- One of two latches that hold a lid on a water tank. The tank is carried by its lid, so they bear its weight.
- Load: a tank filled to the brim weighs about 60 N, so 30 N on each latch.
- Datum: the lid's lower outer edge; x outward, z up.
- Lid: outer wall 2.5 mm thick and of ABS, with free room behind it up to z 11.
- Tank: a ledge 30 mm wide with its underside at z -36.5. It ends at x -2.9.
- The latch hangs in a recess 56 mm wide and 16 mm deep, free down to z -73 at its mouth. It may not stand out past x 0.
- A finger opens it with less than 20 N; it closes by itself when the lid is pressed down.
- Wet hands, daily use, 240,000 a year.

A hinge with a spring would make three parts of this, four times in each product. A tab that bends does the same job in one, and in ABS it can be welded to the lid.

The tab is 54 mm wide, 2.3 mm thick and hangs 48 mm down. A foot behind the lid's wall takes the weld. The barb is flat on top and reaches 2.5 mm under the ledge; below, it slopes, so it rides over the ledge when the lid is pressed on.

To free the barb, the tip is pulled outward. With a root at z -3 and a modulus of 2,200 MPa, that takes about 16 N and stresses the root to 15 MPa. The inside corner between tab and foot, at z -3, lies on the side that the pull stretches: left sharp, it would about double the stress there, to some 30 MPa, and with daily use the tab could crack and drop the tank. So this corner is rounded at 1 mm, which keeps the stress there below 20 MPa and suits daily bending.

The 30 N hangs about 2.8 mm inboard of the tab's middle and swings the barb outward by some 0.4 mm. Over 2 mm of grip remains. The tab's lower corners are rounded at 6 mm for the finger.

CAD program (CadQuery, mm):

```python
"""Latch. A spring tab, welded into the lid. Its origin is the lid's lower outer edge; x points outward."""

import cadquery as cq

DOCK_WALL = 2.5
TANK_H = 161
LID_GAP = 1.5
LATCH_W = 54
LATCH_L = 48
CATCH_Z = 126

barb = CATCH_Z - TANK_H - LID_GAP

tab = (
    cq.Workplane("XY", origin=(-DOCK_WALL, 0, -LATCH_L))
    .box(DOCK_WALL - 0.2, LATCH_W, LATCH_L, centered=(False, True, False))
    .edges("|X and <Z")
    .fillet(6)
)
foot = (
    cq.Workplane("XY", origin=(-DOCK_WALL - 2, 0, -3))
    .box(2, LATCH_W, 12, centered=(False, True, False))
)
catch = (
    cq.Workplane("XZ")
    .polyline([(-DOCK_WALL, barb), (-5.4, barb), (-5.4, barb - 0.8), (-DOCK_WALL, barb - 5)])
    .close()
    .extrude(14, both=True)
)

result = (
    tab.union(foot)
    .edges(cq.selectors.NearestToPointSelector((-DOCK_WALL, 0, -3)))
    .fillet(1)      # the corner under the foot, which opening stretches
    .union(catch)
)
```
